Carry 1.2 A from a terminal plug on the rim of a buffer tray to the underside of a platinised titanium anode, to which the part is welded. Take the middle of the plug's bush face as datum: the plug's M4 shank passes through the part there and its hexagon, 6 mm across flats, clamps it on the 6 mm bush; the rim ends 8.5 mm away towards the anode, whose edge is at 21.5 mm and whose underside lies 11.3 mm below the bush face, with a gutter of buffer between. The bush face is flush with the floor of a recess in the rim, 0.7 mm deep, 9 mm across round the plug and 3 mm wide from there to the rim's edge. The anode lies on a bed whose edge is at 23.5 mm; a recess in the bed, 9 mm wide and 0.7 mm deep, leaves room for the part under the anode as far as 33 mm from the datum. It gets wet with buffer holding 20% methanol, is at the anode's potential, and is lifted out with the anode for washing; 200 are needed a year.

Wet and positive, the link would corrode in most metals, and a second metal would make a poor weld. It is titanium grade 2 like the anode, laser-cut from 0.5 mm sheet, and sputtered with platinum after welding.

An 8 mm eye with a 4.3 mm hole goes under the plug's hexagon. From there a 2 mm wide strip runs level for nearly 9 mm, so the first bend starts just past the rim's edge. It drops at 55° and turns level again over the gutter. Both bends have a 1 mm inner radius. The strip's section of 1 mm² gives about 16 mΩ over its length, or 0.02 W at 1.2 A.

The strip widens into an 8 x 10 mm pad for the spot weld. The pad starts 1 mm inside the anode's edge, and its top face lies flat against the underside.

The part in build123d (millimetres):

```python
"""Anode link. Origin: the middle of the eye's underside."""

from math import radians, tan
from build123d import *

TRAY = 274
TRAY_H = 28
WELL = 240
PLATE = 214
ANODE_BED_Z = 16  # the gutter round it holds about 75 ml
STUD_AT = (TRAY + WELL) / 4
LINK_T, LINK_W, LINK_R, LINK_SLOPE = 0.5, 2, 1, 55
LINK_KNEE = 9.5  # from the plug to the first bend
EYE_D, EYE_HOLE = 8, 4.3
PAD_W, PAD_L = 8, 10
SEAT_DEPTH = 0.7
EYE_SEAT_Z = TRAY_H - SEAT_DEPTH
LINK_DROP = EYE_SEAT_Z + LINK_T - ANODE_BED_Z
PAD_FROM = STUD_AT - PLATE / 2 + 1  # from the plug to the pad, just under the anode's edge
UP = (Align.CENTER, Align.CENTER, Align.MIN)

ankle = LINK_KNEE + LINK_DROP / tan(radians(LINK_SLOPE))
with BuildPart() as link:
    with BuildSketch(Plane.YZ):
        with BuildLine():
            FilletPolyline((0, LINK_T / 2), (-LINK_KNEE, LINK_T / 2), (-ankle, LINK_T / 2 - LINK_DROP),
                           (-PAD_FROM, LINK_T / 2 - LINK_DROP), radius=LINK_R + LINK_T / 2)
        trace(line_width=LINK_T)
    extrude(amount=LINK_W / 2, both=True)
    Cylinder(EYE_D / 2, LINK_T, align=UP)
    with Locations((0, -PAD_FROM - PAD_L / 2, -LINK_DROP)):
        Box(PAD_W, PAD_L, LINK_T, align=UP)
    Hole(EYE_HOLE / 2)

result = link.part
```
